- Datum: wrist centre; x forward, y along the bend axis, z up, mm.
- Holds a robot's wrist head, 112 wide, R77 behind the axis, swinging ±150°. Load at x150: 610 N down or 400 N sideways.
- Tube: x−269, recess Ø108×4, six M8 on Ø88, Ø6 pin at z44; four cables.
- Reducer: Ø86, flange y66, eight M5 on Ø96.
- Bearing: Ø90, y−69 to −59; seal lip on y−58 within Ø106.
- Motor: 60 square, y−60 to 66, x−187.5, plugs on top 24 wide to z41; sliding plate 61×94 at y66, M4 at ±20,±39.5.
- Covers: y±86, M4 at x−166,−83,0 with z±61.5; (61.5,0); (−225,0).
- At y−69, M3: (−130,−3), (−100,15), (−146,±28), (−84,±28).
- Front plate: x−152.5, M4 at y±35, z±58.
- Zeroing pin: Ø5 along y at (62.7, 9.9), through the far cheek into the head.
- IP54; 400 yearly.

The bend bearings must stay in line while the fork hangs far from its tube. Its root sees 610 × (0.269 + 0.150) = 256 N m, which loads the worst of six M8 screws with 256 / (3 × 0.044) = 1.9 kN.

One A356 sand casting joins neck and cheeks, keeps mass low at the arm's end and leaves a cored way for cables and motor. Both bend-axis bores are finished in one set-up.

The cheeks stand 116 mm apart, 2 mm clear of the head on each side. The far one is 8 mm thick under the reducer. The near one is 11 mm, enough for the 10 mm bearing. Each is a shallow tray whose rim carries the cover screws. The belt, at y86.5 to 95.5, and the loop of the leads, at y−92, run just beyond the rims, under the covers.

The far tray's milled pocket leaves 1.5 mm round the motor plate, so it can slide to tension the belt. At the back, a Ø108 spigot centres the fork and bears on its end. A drain hole with a screw in it opens the neck low on its near side.

The model, in CadQuery:

```python
"""Fork."""

import math
import cadquery as cq

FOREARM_LENGTH = 815
STOCK = 3  # on every machined face of a casting
DRAFT = 1.25
LEAD = 0.8  # lead-in chamfer of seats and spigots
WIDE_FIT = 0.08
PITCH = {3: 0.5, 4: 0.7, 5: 0.8, 6: 1, 8: 1.25, 10: 1.5, 12: 1.75}
TAP_DRILL = {3: 2.5, 4: 3.3, 5: 4.2, 6: 5, 8: 6.8, 10: 8.5, 12: 10.2}
CLEARANCE = {3: 3.4, 4: 4.5, 5: 5.5, 6: 6.6, 8: 9, 10: 11, 12: 13.5, 16: 18}


def polar(r, degrees):
    return r * math.cos(math.radians(degrees)), r * math.sin(math.radians(degrees))


def ring(d, count, first=0):
    return [polar(d / 2, first + 360 * k / count) for k in range(count)]


def grid(us, vs):
    return [(u, v) for u in us for v in vs]


BEARING = (70, 90, 10)  # 6814
BEARING_SEAT = BEARING[1] + 0.02
TUBE_END = 546
FORK_SPIGOT, FORK_SPIGOT_LONG, FORK_SEAM, FORK_HOLE = 108, 4, 0.3, 64  # the spigot bears on its end
FORK_BACK, FORK_FRONT = TUBE_END - FOREARM_LENGTH, -152.5
FORK_END = FORK_BACK - FORK_SPIGOT_LONG
FORK_SEAT = FORK_BACK + 16
CHEEK_IN = 58
CHEEK_FLOOR = 66
CHEEK_RIM = 86
FORK_NECK = ((FORK_BACK - 6, 61, 62, 58), (-261, 62, 63, 56), (-247, 70, 67, 47), (-233, 78, 68, 38), (-219, 80, 67, 36))  # x, half width, half height, corner
J5_SPIGOT = 86
J5_MOTOR = (-187.5, 0)  # a 500 belt
J5_PLATE_T = 5
HEAD_HALF = 56

# screws: axis, places, size, length, level of the heads, level at which the tapped holes begin
COVER_PLACES = [*grid((-166, -83, 0), (-61.5, 61.5)), (61.5, 0), (-225, 0)]
DRAIN_SCREW = ("y", [(-247, -42)], 6, 10, -58, -57.9)
FORK_PLATE_SCREWS = ("x", grid((-35, 35), (-58, 58)), 4, 10, FORK_FRONT + 1.5, FORK_FRONT)
J5_CASE_SCREWS = ("y", ring(96, 8, 22.5), 5, 18, CHEEK_FLOOR + 10, CHEEK_FLOOR)
J5_PLATE_SCREWS = ("y", grid((J5_MOTOR[0] - 20, J5_MOTOR[0] + 20), (-39.5, 39.5)), 4, 14, CHEEK_FLOOR + J5_PLATE_T + 0.8, CHEEK_FLOOR)
FLAT_COUPLER_SCREWS = ("y", [(-115 - 15, 6 - 9), (-115 + 15, 6 + 9)], 3, 16, -CHEEK_FLOOR - STOCK - 10, -CHEEK_FLOOR - STOCK)
LOOP_SCREWS = ("y", grid((-146, -84), (-28, 28)), 3, 8, -CHEEK_FLOOR - STOCK - 2, -CHEEK_FLOOR - STOCK)


def turned(axis, profile, places=((0, 0),)):
    """Solids of revolution from [(radius, w), ...]; places are y, z across "x" and x, z across "y"."""
    tool = cq.Workplane("XY" if axis == "y" else "YX").polyline(profile).close().revolve(360, (0, 0), (0, 1)).val()
    points = [(u, 0, v) if axis == "y" else (0, u, v) for u, v in places]
    return cq.Workplane("XY").pushPoints(points).eachpoint(lambda loc: tool.moved(loc))


def rod(axis, d, w0, w1, places=((0, 0),)):
    return turned(axis, [(0, w0), (d / 2, w0), (d / 2, w1), (0, w1)], places)


def seat(axis, d, mouth, floor):
    """A round seat with its lead-in."""
    out, r = math.copysign(1, mouth - floor), d / 2
    return turned(axis, [(0, floor), (r, floor), (r, mouth - out * LEAD), (r + LEAD, mouth), (0, mouth)])


def blind(axis, places, start, d, end, core, deep, point=140):
    """Holes of size d to end, whose drill went on to deep and left its point."""
    tip = deep + math.copysign(core / 2 / math.tan(math.radians(point / 2)), deep - start)
    return turned(axis, [(0, start), (d / 2, start), (d / 2, end), (core / 2, end), (core / 2, deep), (0, tip)], places)


def tapped(axis, places, size, length, head, joint, through=None):
    """Tapped holes: blind ones to suit the screws, or through a wall that ends at that level."""
    way, pitch = (1 if joint > head else -1), PITCH[size]
    if through is not None:
        return rod(axis, size, joint - way, through + way * 2 * pitch, places)
    threaded = head + way * (length + 2 * pitch)
    return blind(axis, places, joint - way, size, threaded, TAP_DRILL[size], threaded + way * 2 * pitch)


def cheek(y, by=0):
    """The outline of the cheeks at y, inset by that much."""
    r, corner = 70 - by, 34 - by
    return (
        cq.Workplane("XZ", origin=(0, y, 0))
        .moveTo(0, -r)
        .threePointArc((r, 0), (0, r))
        .lineTo(-199, r)
        .tangentArcPoint((-199 - corner, 36), relative=False)
        .lineTo(-199 - corner, -36)
        .tangentArcPoint((-199, -r), relative=False)
        .close()
    )


def neck_section(x, a, b, r):
    """A rounded section whose top and bottom fall away from the middle by the draft."""
    slope = math.radians(DRAFT)
    half = math.radians(90 + DRAFT) / 2
    t = r / math.tan(half)
    top = b - a * math.tan(slope)
    side = top - t
    mu, mv = a - r * (1 - math.sin(half)), top - (r / math.sin(half) - r) * math.cos(half)
    eu, ev = a - t * math.cos(slope), top + t * math.sin(slope)
    return (
        cq.Workplane("YZ", origin=(x, 0, 0))
        .moveTo(a, side)
        .threePointArc((mu, mv), (eu, ev))
        .lineTo(0, b)
        .lineTo(-eu, ev)
        .threePointArc((-mu, mv), (-a, side))
        .lineTo(-a, -side)
        .threePointArc((-mu, -mv), (-eu, -ev))
        .lineTo(0, -b)
        .lineTo(eu, -ev)
        .threePointArc((mu, -mv), (a, -side))
        .close()
        .val()
    )


# outer shape, with the spigot for the tube
half_body = cheek(0).extrude(CHEEK_RIM, taper=DRAFT)
neck = cq.Workplane(obj=cq.Solid.makeLoft([neck_section(*s) for s in FORK_NECK]))
neck = neck.cut(rod("x", 140, -290, FORK_BACK + FORK_SEAM))
spigot = (
    cq.Workplane("YZ", origin=(FORK_END, 0, 0))
    .circle((FORK_SPIGOT - WIDE_FIT) / 2)
    .extrude(FORK_SPIGOT_LONG + 1)
    .faces("<X")
    .edges()
    .chamfer(LEAD)
)
fork = half_body.union(half_body.mirror("XZ")).union(neck).union(spigot)

# pockets in the outer sides of the cheeks
pocket = (
    cheek(CHEEK_RIM, 12.5)
    .extrude(CHEEK_RIM - CHEEK_FLOOR - STOCK, taper=DRAFT)
    .faces("<Y")
    .edges()
    .fillet(2)
)
fork = fork.cut(pocket).cut(pocket.mirror("XZ"))

# rooms that cores leave
back_room = (
    cq.Workplane("YZ", origin=(FORK_SEAT + STOCK, 0, 0))
    .circle(54)
    .extrude(-215 - FORK_SEAT - STOCK)
    .faces("<X")
    .edges()
    .fillet(3)
)
motor_room = (
    cq.Workplane("YZ", origin=(-224, 0, 0))
    .rect(114, 118)
    .extrude(FORK_FRONT - 12 + 224)
    .edges("|X")
    .fillet(16)
)
opening = cq.Workplane("YZ", origin=(-170, 0, 0)).rect(104, 98).extrude(20).edges("|X").fillet(8)
head_room = cq.Workplane("XY", origin=(FORK_FRONT, 0, 0)).box(90 - FORK_FRONT, 2 * CHEEK_IN, 160, centered=(False, True, True))
motor_window = cq.Workplane("XY", origin=(J5_MOTOR[0] - 0.5, 0, 0)).box(64, 160, 64).edges("|Y").fillet(4)
belt_window = cq.Workplane("XY", origin=(J5_MOTOR[0], 0, 37)).box(28, 160, 34).edges("|Y").fillet(6)
fork = (
    fork.cut(rod("x", FORK_HOLE, -290, FORK_SEAT + 6))
    .cut(back_room)
    .cut(motor_room)
    .cut(opening)
    .cut(head_room)
    .cut(motor_window)
    .cut(belt_window)
)

# covers
for way in (-1, 1):
    fork = fork.cut(tapped("y", COVER_PLACES, 4, 16, way * (CHEEK_RIM + 7), way * CHEEK_RIM))

# far cheek: J5 reducer and motor plate
plate_seat = (
    cq.Workplane("XY", origin=(J5_MOTOR[0], (CHEEK_FLOOR + 100) / 2, 0))
    .box(64, 100 - CHEEK_FLOOR, 97)
    .edges("|Y")
    .fillet(9.5)
)
fork = (
    fork.cut(rod("y", 109, CHEEK_FLOOR, CHEEK_FLOOR + 5 * STOCK))
    .cut(seat("y", J5_SPIGOT, CHEEK_FLOOR, CHEEK_IN - 1))
    .cut(tapped(*J5_CASE_SCREWS, through=CHEEK_IN))
    .cut(plate_seat)
    .cut(tapped(*J5_PLATE_SCREWS, through=CHEEK_IN - 4))
    # a pin put through the far cheek enters the head only at zero
    .cut(rod("y", 5, HEAD_HALF, CHEEK_RIM + 1, [polar(63.5, 9)]))
)

# near cheek: bearing, and the coupler and guide of the J6 leads
fork = (
    fork.cut(seat("y", BEARING_SEAT, -CHEEK_FLOOR - STOCK, 1 - CHEEK_IN))
    .cut(tapped(*FLAT_COUPLER_SCREWS))
    .cut(tapped(*LOOP_SCREWS))
    .cut(rod("y", 13, -80, -58, DRAIN_SCREW[1]))
    .cut(tapped(*DRAIN_SCREW, through=-30))
)

# back: screws and dowel for the tube
fork = (
    fork.cut(rod("x", 103, FORK_SEAT, FORK_SEAT + 6))
    .cut(rod("x", CLEARANCE[8], FORK_END - 1, FORK_SEAT + 1, ring(88, 6)))
    .cut(blind("x", [(0, 44)], FORK_END - 1, 6, FORK_END + 8.5, 5.8, FORK_END + 9.5))
    .cut(tapped(*FORK_PLATE_SCREWS))
)

result = fork
```
